Clear plastic walls, 10 mm thick, enclose an etching chamber. Each side wall needs a seal under its foot and another over its head.

- The wall's edge is 540 mm long. At both ends it meets the seals of the neighbouring walls.
- The finished gap between wall and metal is 2.5 mm, above and below.
- M5 screws pass through the gap into the middle of the wall's edge, at mid-length and 200 mm to each side.
- The metal faces belong to a large weldment and are not quite flat.
- Alkaline vapour, warmth from a furnace, and wash water at the foot.
- The chamber runs slightly below room pressure, so a small leak goes inward.
- 48 a year, with no money for tooling.

EPDM stands alkali and warmth, and gives enough to follow an uneven face. I make the strip 3 mm thick, so closing the gap to 2.5 mm squeezes it by 17%. That takes up small waves in the metal without bowing the wall between its screws.

It is as wide as the wall's edge, 10 mm, and 540 mm long, so that it butts against the neighbouring seals. Three 5.5 mm holes pass the M5 screws. They leave 2.25 mm of rubber on either side, which is narrow but enough against a slight inward draught, and the screws keep the strip from wandering once the wall is on. The laser cuts outline and holes from sheet in one go, so no die is needed.

CAD program (build123d, mm):

```python
"""Side seal."""

from build123d import *

CLEAR = {3: 3.4, 4: 4.5, 5: 5.5, 6: 6.6, 8: 9}  # clearance holes
UP = (0, 0, 1)
LOW = (Align.CENTER, Align.CENTER, Align.MIN)
DECK_REAR = -290
WALL = 10
SEAL_T = 3
CHAMBER_REAR = DECK_REAR
CHAMBER_FRONT = 270
SIDE_WALL_L = CHAMBER_FRONT - CHAMBER_REAR - 2 * WALL
SIDE_WALL_SCREWS = (-200, 0, 200)


def at(point, way=UP):
    """The place whose z axis points along way."""
    return Plane(origin=point, z_dir=way).location


def boss(places, d, length, way=UP, mode=Mode.ADD):
    with Locations(*[at(p, way) for p in places]):
        Cylinder(d / 2, length, align=LOW, mode=mode)


def drill(places, d, depth, way=UP):
    boss(places, d, depth, way, Mode.SUBTRACT)


def plate(w, d, t, r=0, middle=(0, 0), mode=Mode.ADD):
    with BuildSketch() as outline:
        with Locations(middle):
            RectangleRounded(w, d, r) if r else Rectangle(w, d)
    extrude(outline.sketch, amount=t, mode=mode)


length = SIDE_WALL_L
screws = SIDE_WALL_SCREWS

with BuildPart() as p:
    plate(length, WALL, SEAL_T)
    drill([(u, 0) for u in screws], CLEAR[5], SEAL_T)

result = p.part
```
